- A bearing carrier is screwed to the inner face of a robot's wrist fork. This part centres the carrier on the fork's reducer seat.
- Datum: the fork cheek's inner face, z = 0, positive outward.
- Cheek: bore 39 mm, from z = 0 to 2.
- Carrier: recess 39 mm across, from z = 0 to −2.6.
- The reducer's fixed ring closes the bore at z = 2, and must seat on the cheek.
- The reducer's thin cup, 35.3 mm across, turns and flexes inside.
- The part goes in from outside, through the cheek, once the carrier is in the fork.
- It takes centring loads only; screws carry the torque.
- It runs in grease. 150 a year.

The carrier comes in with the wrist, sideways between the fork's cheeks, so a fixed spigot on it would strike the cheek. The reducer's fixed ring is bought, with plain faces, and has no spigot either. A loose ring bridges the two 39 mm bores.

It is 38.98 mm outside, a sliding fit in both. The bore is 37 mm, which leaves 0.85 mm round the reducer's cup for its flexing, and a wall of 1 mm. So thin a ring should be stiff, so I turn it from C45 tube and part it off. Bare steel is enough in grease.

The length is 4.5 mm. The ring rests on the recess's floor at −2.6 and ends at 1.9, so 0.1 mm stays free under the reducer's ring, which then seats on the cheek. That ring also keeps the pilot in place, and no fastening is needed. A chamfer on the leading edge helps it find the carrier's recess, which can't be seen well through the cheek.

The model, in OpenSCAD:

```openscad
// Pitch pilot. z runs outward from the fork's middle: the cheek's inner face, the brief's z = 0, lies at 30.5 here.

$fn = 192;

SNUG = 0.02;
LEAD = 0.3;  // lead-in chamfer

PILOT_DEPTH = 2.6;

FORK_IN = 30.5;
PITCH_SEAT = FORK_IN + 2;
PITCH_PILOT_D = 39;

module pilot_ring(bore, outside, face, seat) {
    r = (outside - SNUG) / 2;
    low = face - PILOT_DEPTH;
    high = seat - 0.1;

    rotate_extrude()
        polygon([
            [bore / 2, low],
            [r - LEAD, low],
            [r, low + LEAD],
            [r, high],
            [bore / 2, high]
        ]);
}

pilot_ring(37, PITCH_PILOT_D, FORK_IN, PITCH_SEAT);
```
